Behind the left knee of our lifting suit runs the line that tells a squat from a stoop. With the knee straight it must hold the thigh's ring down; with the knee bent it must go slack. The knee bends to 130 degrees, and the line passes about 60 mm behind its axis.

Heights are along the leg, from the sole. At the top the line is sewn into a cloth tab, from 696 mm downward over 36 mm. It passes through a slick sleeve between 561 and 386 mm, 22.5 mm wide and 1.6 mm high inside. It ends at a ladder lock for 20 mm webbing, with its bar at about 246 mm.

The worst pull is 300 N, when the wearer leans on the suit. Length must be adjustable at the calf, and the end must not escape from the lock. 20 a year for this leg.

A stretchy line would blur the very difference that it is there to make, so this is plain polyester webbing, 20 mm wide and 1 mm thick. It carries 2.4 kN against the 300 N asked for.

The sleeve decides the rest. It is 1.6 mm high inside, and two plies with a seam are over 2 mm, so a joint would jam in it. The cable is therefore one length from tab to lock. It unrolls straight, and is simply cut off the roll.

The top 36 mm lie flat for stitching. At the calf the webbing turns round the ladder's bar, and a tail of 100 mm comes back up on the loaded run. That ends near 346 mm, 40 mm below the sleeve's mouth. The last 18 mm are turned back, as a stop that the lock can't pass.

The model, in CadQuery:

```python
"""Left knee cable. One seamless strap from the tab on the thigh's ring (the node), through the sleeve behind the knee, to the ladder lock on the cuff."""

import math
import cadquery as cq

ANKLE, KNEE, HIP = 95, 490, 896              # heights along the leg, in the leg's own frame
BACK = 90
CUFF, CALF, LOWER_WRAP, UPPER_WRAP, THIGH = ([(z, r, -r, r, 2) for z, r in rows] for rows in (
    [(130, 33), (230, 37)], [(275, 44), (320, 51), (350, 54)], [(375, 56), (KNEE, 60)], [(KNEE, 60), (645, 70)],
    [(700, 76), (750, 81), (800, 84), (850, 84), (HIP, 79), (930, 64), (955, 38)]))
WEB = 1
TAPE = 0.5
LAMINATE = 1.5
NARROW = 20
PLY = WEB + 0.1                              # from one layer of webbing to the next
TAIL = 100
STOP_L = 18                                  # a tail's end is turned back and tacked, so that it can't run out of its lock
GRIP = 0.3                                   # belt, wraps and cuffs press this far into the body
CUFF_Z = (134, 222)
SLEEVE_Z = (386, 561)
SLEEVE_H = 2.1
NODE_Z = 722
NODE_IN = 10                                 # degrees round the thigh, from the middle of its back toward the other leg, at which the node hangs
BAR_D, BAR_DEEP = 4, 7                       # the acetal bars; those of ladder locks and buckles are deeper along the pull
LOCK_SPAN = 15
BAR_UP = BAR_D / 2 + WEB / 2 + 0.2           # a bar's centre above the strap that is looped round it
LADDER_UP = BAR_UP + PLY


def grown(rows, side, front, back):
    return [(z, a + side, y0 - front, y1 + back, n) for z, a, y0, y1, n in rows]


def rim(row, bearing):
    """The point of a section that faces toward the bearing."""
    z, a, y0, y1, n = row
    q, b = n / (n - 1), (y1 - y0) / 2
    c, s = a * math.cos(math.radians(bearing)), b * math.sin(math.radians(bearing))
    reach = (abs(c) ** q + abs(s) ** q) ** (1 / q)
    return cq.Vector(math.copysign(a * (abs(c) / reach) ** (q - 1), c), (y0 + y1) / 2 + math.copysign(b * (abs(s) / reach) ** (q - 1), s), z)


def skin(rows, bearing, z, lift=0.0):
    """The plane that touches the body at that bearing and height: x runs round it, y up, z outward."""
    a, b = next((pair for pair in zip(rows, rows[1:]) if z <= pair[1][0]), rows[-2:])
    p, q = rim(a, bearing), rim(b, bearing)
    across = cq.Vector(-math.sin(math.radians(bearing)), math.cos(math.radians(bearing)), 0)
    return at(cq.Plane(p + (q - p) * ((z - p.z) / (q.z - p.z)), across, across.cross(q - p)), h=lift)


def at(pad, x=0.0, y=0.0, h=0.0, turn=0.0, tip=0.0):
    """A plane beside another: shifted in it, turned about its normal, then tipped about its x."""
    shifted = cq.Plane(pad.toWorldCoords((x, y, h)), pad.xDir, pad.zDir)
    return shifted.rotated((0, 0, turn)).rotated((tip, 0, 0))


def along(pad, *spots):
    """Stations of a strap on a plane, each (y, height)."""
    return [(pad.toWorldCoords((0, y, h)), pad.xDir) for y, h in spots]


def strap(stations, width):
    """Rungs of webbing through its stations. Where it twists between two, it folds along the diagonal that bulges outward."""
    spots, rungs = [s[0] for s in stations], []
    for k, (p, across) in enumerate(stations):
        runs = [(b - a).normalized() for a, b in zip(spots[max(k - 1, 0):k + 1], spots[max(k - 1, 0) + 1:k + 2])]
        half = across * (width / 2 * len(runs) / sum(across.cross(r).Length for r in runs))
        if rungs:
            q, before = spots[k - 1], (rungs[-1][1] - rungs[-1][0]) * 0.5
            half = half if half.dot(before) > 0 else half * -1
            twist = before.cross(p - q).normalized().dot(half)
            if abs(twist) > 1e-6:
                way = 1.7 if twist > 0 else -1.7
                a, b = q - before * way, p + half * way
                rungs.append(tuple((a + b) * 0.5 + (b - a) * (s / way / 2) for s in (-1, 1)))
        rungs.append((p - half, p + half))
    return rungs


def rect(length, angle):
    """A step in the flat, as a complex number."""
    return complex(length * math.cos(angle), length * math.sin(angle))


def straightened(stations):
    """Each station moved along its fold, to where the strap unrolls in one straight line; the ends stay, and are cut square."""
    spots, folds, flat, angles = [s[0] for s in stations], [stations[0][1]], [0j], [0.0]
    for a, b, (_, fold) in zip(spots, spots[1:], stations[1:]):
        way = (b - a).normalized()
        folds.append(fold if fold.dot(folds[-1]) > 0 else fold * -1)
        heading = angles[-1] + math.acos(way.dot(folds[-2]))
        flat.append(flat[-1] + rect((b - a).Length, heading))
        angles.append(heading - math.acos(way.dot(folds[-1])))
    spots = [p - fold * ((z / flat[-1]).imag / (rect(1, angle) / flat[-1]).imag) for p, fold, z, angle in zip(spots, folds, flat, angles)]
    for end, beside in ((0, 1), (-1, -2)):
        way = (spots[beside] - spots[end]).normalized()
        folds[end] = (folds[end] - way * way.dot(folds[end])).normalized()
    return list(zip(spots, folds))


def taut(stations, width):
    """Webbing folds and twists, but doesn't curve on the flat: its run between two ends, with the folds of its twists."""
    for _ in range(8):
        laid_out = [((a + b) * 0.5, (b - a).normalized()) for a, b in strap(stations, width)]
        run = straightened(laid_out)
        stations = [new for new, old in zip(run, laid_out) if any((old[0] - p).Length < 1e-6 for p, _ in stations)]
    return run


def leaving(run, back=0.0):
    """The plane of a run so far before its end, with y along it."""
    for (b, fold), (a, _) in zip(run[::-1], run[-2::-1]):
        way = (b - a).normalized()
        if back < (b - a).Length:
            return cq.Plane(b - way * back, way.cross(fold.cross(way)), fold.cross(way))
        back -= (b - a).Length


def doubled(run, turn, length):
    """A run whose end goes round a bar by the turn's (y, height), and lies back on it for that length, to end in the stop."""
    back, gone = [], 0
    for (c, _), (b, fold), (a, _) in zip(run[::-1], run[-2::-1], run[-3::-1]):
        gone += (c - b).Length
        if gone > length:
            break
        m, n = (fold.cross(way).normalized() for way in (c - b, b - a))
        back.append((b + (m + n) * (PLY / (1 + m.dot(n))), fold))
    end = at(leaving(run, length), h=PLY, turn=180)
    return [*run[:-1], *along(leaving(run), *turn), *back, *along(end, *looped(3), (-STOP_L, PLY))]


def looped(bar):
    """The turn of a strap's end that is folded round a bar and stitched back."""
    r, behind_bar = bar / 2 + WEB / 2 + 0.2, bar / 2 + 2.5
    return [(r, 0), (r, 2 * r), (-behind_bar, 2 * r), (-behind_bar - 8, PLY)]


def laddered():
    """The turn of a strap that is led round a ladder's bar; its tail comes back pinched on the loaded run."""
    r = BAR_UP + 0.15
    return [(r, 0), (r, LADDER_UP + r), (BAR_D - BAR_DEEP - r, LADDER_UP + r), (BAR_D - BAR_DEEP - r, PLY)]


def pattern(rungs, thickness, ease):
    """Rounds each rung into a fold as soft as its neighbours allow, and follows the cloth's two edges through the folds."""
    normals = [(b - a + d - c).cross(c + d - a - b).normalized() for (a, b), (c, d) in zip(rungs, rungs[1:])]
    runs = [[(*rungs[0], normals[0])]]
    for k in range(1, len(rungs) - 1):
        (left, right), before, after = rungs[k], normals[k - 1], normals[k]
        axis = (right - left).normalized()
        angle = math.atan2(before.cross(after).dot(axis), before.dot(after))
        if abs(angle) < 1e-6:
            runs[-1].append((left, right, before))
            runs.append([(left, right, after)])
            continue
        edges = [[rungs[k + way][s] - rungs[k][s] for s in (0, 1)] for way in (-1, 1)]
        room = min((axis.cross(e).Length - 1.1 * thickness) / 2 for pair in edges for e in pair)
        setback = min(room, ease, 400 * math.tan(abs(angle) / 2))
        radius = setback / math.tan(abs(angle) / 2)
        inward = math.copysign(radius, angle)
        centre = left - before.cross(axis) * setback + before * inward
        drift = [[axis.dot(e) * setback / axis.cross(e).Length for e in pair] for pair in edges]
        bend = []
        for f in (0, 0.25, 0.5, 0.75, 1):
            normal = before * math.cos(f * angle) + axis.cross(before) * math.sin(f * angle)
            bend.append((*(centre - normal * inward + axis * (s * (right - left).Length + drift[0][s] * (1 - f) ** 2 + drift[1][s] * f * f) for s in (0, 1)), normal))
        runs[-1].append(bend[0])
        runs += [bend, [bend[-1]]]
    runs[-1].append((*rungs[-1], normals[-1]))
    return runs


def selvedged(runs, width):
    """A strap's flats and folds, with each row slid along itself so that both edges run straight through the rounded folds too."""
    rows = [runs[0][0], *(row for run in runs for row in run[1:])]
    line = straightened([((left + right) * 0.5, (right - left).normalized()) for left, right, _ in rows])
    ways = [(b[0] - a[0]).normalized() for a, b in zip(line, line[1:])]
    halves = [fold * (width / 2 / fold.cross(way).Length) for (_, fold), way in zip(line, [ways[0], *ways])]
    rows = [(p - half, p + half, row[2]) for (p, _), half, row in zip(line, halves, rows)]
    slid, start = [], 0
    for run in runs:
        slid.append(rows[start:start + len(run)])
        start += len(run) - 1
    return slid


def corners(left, right, n, thickness):
    """The cloth's cross-section at a row."""
    up = n * (thickness / 2)
    return [left - up, right - up, right + up, left + up]


def flat_face(points):
    return cq.Face.makeFromWires(cq.Wire.makePolygon(points, close=True))


def draped(runs, thickness):
    """The solid of a pattern: flats and rolled folds of one thickness."""
    faces = [flat_face(corners(*row, thickness)) for row in (runs[0][0], runs[-1][-1])]
    for run in runs:
        rails = list(zip(*(corners(*row, thickness) for row in run)))
        if len(run) == 2:
            faces += [flat_face([*a, *b[::-1]]) for a, b in zip(rails, rails[1:] + rails[:1])]
        else:
            rails = [cq.Edge.makeSpline(list(r), parameters=[float(i) for i in range(len(r))]) for r in rails]
            faces += [cq.Face.makeRuledSurface(a, b) for a, b in zip(rails, rails[1:] + rails[:1])]
    return cq.Solid.makeSolid(cq.Shell.makeShell(faces))


def cloth(rungs, thickness, ease, width):
    """A cloth piece as worn."""
    runs = selvedged(pattern(rungs, thickness, ease), width)
    return cq.Workplane(obj=draped(runs, thickness)).clean()


LEG = [(ANKLE + 6, 16, -16, 16, 2), *CUFF, *CALF, *LOWER_WRAP, UPPER_WRAP[1], *THIGH]
CUFF_IN = grown(CUFF, 2.6, -GRIP, -GRIP)     # wider at the sides, where a strap to the foot lies under the cuff
ON_SLEEVE = LAMINATE + WEB / 2
NODE = skin(LEG, BACK + NODE_IN, NODE_Z, 3)                                                             # under the ring's lower bar
FAN = at(NODE, turn=180)
CALF_LOCK = at(skin(CUFF_IN, BACK, CUFF_Z[1], ON_SLEEVE), 0, 9, BAR_UP, tip=6.5)


def cable_sleeve():
    """The plane of the knee cable behind the left knee."""
    low, high = (skin(LEG, BACK + NODE_IN / 2, z, (SLEEVE_H + TAPE) / 2) for z in SLEEVE_Z)
    return cq.Plane(high.origin, high.xDir * -1, high.xDir.cross(high.origin - low.origin))


def knee_cable_run():
    """From the lower node tab down through the sleeve to the calf's ladder lock."""
    start, lock = at(FAN, 0, 26, PLY, turn=-2), at(CALF_LOCK, 0, LOCK_SPAN, -BAR_UP, turn=180)
    stations = [*along(start, (0, 0), (36, 0)), *along(cable_sleeve(), (-40, 0), (SLEEVE_Z[1] - SLEEVE_Z[0] + 8, 0)), *along(lock, (-TAIL - 6, 0), (0, 0))]
    return taut(stations, NARROW)


stations = doubled(knee_cable_run(), laddered(), TAIL)
width = NARROW
ease = 4.0
thickness = WEB

result = cloth(strap(straightened(stations), width), thickness, ease, width)
```
